- Keeps a steel lid from touching live terminals or a loose lead if it is dented or set down carelessly. Up to 280 V to earth; V-0.
- Fixed to the lid's flat underside. Datum, mm: lid's front edge y = 0, middle x = 0.
- Free area of the lid: between side rims with inner faces at x ±98.7, from a front piece ending at y 16 to a rear flange beginning at y 582.
- Steel bars cross 3.1 below the lid.
- Vents for hydrogen must stay open: groups of 5 mm holes, each within a circle of 24.2, centred at x 0 and ±65.5 for y 44, 200 and 356, and at x 0, y 548.
- 0 to 40 °C. 3,000 a year.

A flat film is all this needs: 0.5 polycarbonate, V-0, stuck on with transfer tape. It takes little of the 3.1 above the bars.

It is 194 wide and runs from y 18 to 580. That keeps it 1.7 from the rims and 2 from the pieces at either end, so a film stuck on slightly askew still lets the lid seat.

Matching every vent hole would mean 80 small cuts that must line up with the steel. One round opening of 26 for each group clears its holes by about 1 all round and tolerates a small error in sticking. The bare steel this exposes is only the perforated patch itself. With ten plain circles and a rectangle, a steel-rule die cuts the film in one stroke, and the webs between openings stay wide enough to handle.

The part in OpenSCAD (millimetres):

```openscad
// Lid liner.

$fn = 96;

L = 596;
COLUMN = 65.5;
VENTS = concat([for (j = [0:2], i = [-1:1]) [i * COLUMN, 44 + j * 156]], [[0, 548]]);
PULL_PROUD = 9;
PULL_DEEP = 25;
PULL_Y = PULL_DEEP - PULL_PROUD;
REAR_FLANGE = 14;
FILM = 0.5;
LID_LINER_W = 194;
LID_LINER_Y = [PULL_Y + 2, L - REAR_FLANGE - 2];
LID_LINER_HOLE = 26;

module liner() {
    linear_extrude(FILM)
        difference() {
            translate([-LID_LINER_W / 2, LID_LINER_Y[0]])
                square([LID_LINER_W, LID_LINER_Y[1] - LID_LINER_Y[0]]);
            for (p = VENTS)
                translate(p) circle(d = LID_LINER_HOLE);
        }
}

liner();
```
